- Catches dirty water from a robot's drain and leads it into the dock's sump.
- Datum: dock's centre, y to the rear, z from the floor.
- The water falls from a 15 mm hole at (0, -252, 425), at up to 20 L/min. The robot may stand 10 mm to either side.
- The robot's rear has a window 170 mm wide, z = 333 to 399, to reach into.
- The part passes a steel plate at y = -143.5, through an opening 146 mm wide, z = 335 to 398. It is fitted from behind, with the sump already in place.
- Sump: top at z = 336, with a 46 mm inlet at (0, -75).
- Brackets with M4 nuts at (±92, -112), top at z = 381.5.
- Dirty water with detergent and grit. 1,000 a year.

Falling water splashes, so the catching part is far wider than the jet: an open tray, 140 mm wide and 234 mm long, with sides up to z = 384. It reaches y = -272, about 12 mm past the jet's edge. A gutter 112 mm wide runs along the middle, 17 mm deeper, and gathers the flow.

A spigot under the gutter, 41 mm outside, hangs 8 mm into the sump's inlet. No seal is needed, as the water drops inside the rim. Through its 36 mm bore, 20 L/min runs at only 0.33 m/s. Lifting the spout by 9 mm frees the spigot, and in that position it still passes the plate's opening.

ABS stands dilute detergent, and moulding gives tray, gutter, spigot and ears in one leak-free piece. Walls are 2.5 mm, with draft on the sides. Two ears lie on the brackets, with 4.5 mm holes for the screws.

The part in CadQuery (millimetres):

```python
"""Dock spout."""

import cadquery as cq

THIN = 2.5  # small mouldings
CUP_HOLE = 4.5
SPOUT_Z = 360
SPOUT_TIP = -272
SPOUT_TRAY, SPOUT_GUTTER = (24, 70), (20, 56)  # height from SPOUT_Z and half width
SPOUT_TAIL, SPOUT_OUTLET, SPOUT_SCREW = -38, (0, -75), (92, -112)
SPOUT_SPIGOT = (41, 12)


def oblong(width, height, radius):
    """A rectangle with round corners."""
    return cq.Sketch().rect(width, height).vertices().fillet(radius)


def taper(bottom, lower, top, upper):
    """A ruled solid between two outlines, centred along the spout."""
    return (
        cq.Workplane("XY", origin=(0, (SPOUT_TAIL + SPOUT_TIP) / 2, bottom))
        .placeSketch(lower, upper.moved(cq.Location((0, 0, top - bottom))))
        .loft(ruled=True)
    )


def spout_body(inset):
    (high, half), (low, narrow) = SPOUT_TRAY, SPOUT_GUTTER
    length = SPOUT_TAIL - SPOUT_TIP - 2 * inset
    tray_width, gutter_width = 2 * (half - inset), 2 * (narrow - inset)
    tray = taper(
        SPOUT_Z - 3 + inset,
        oblong(tray_width - 1.6, length - 1.6, 10 - inset),
        SPOUT_Z + high + 0.1 * inset,
        oblong(tray_width, length, 10 - inset),
    )
    gutter = taper(
        SPOUT_Z - low + inset,
        oblong(gutter_width - 1.6, length - 18, 9 - inset),
        SPOUT_Z + 5,
        oblong(gutter_width, length - 16, 10 - inset),
    )
    return tray.union(gutter)


ears = (
    cq.Workplane("XY", origin=(0, SPOUT_SCREW[1], SPOUT_Z + SPOUT_TRAY[0]))
    .rect(2 * SPOUT_SCREW[0] + 16, 26)
    .extrude(-THIN)
    .edges("|Z")
    .fillet(6)
    .pushPoints([(SPOUT_SCREW[0], 0), (-SPOUT_SCREW[0], 0)])
    .hole(CUP_HOLE)
)

floor, (d, length) = SPOUT_Z - SPOUT_GUTTER[0], SPOUT_SPIGOT
down = cq.Vector(0, 0, -1)
spigot = cq.Solid.makeCone(d / 2, (d - 0.4) / 2, length, cq.Vector(*SPOUT_OUTLET, floor), down)
bore = cq.Solid.makeCone(
    d / 2 - THIN, (d - 2 * THIN + 0.5) / 2, length + THIN, cq.Vector(*SPOUT_OUTLET, floor + THIN), down
)

result = spout_body(0).union(ears).union(spigot).cut(spout_body(THIN)).cut(bore)
```
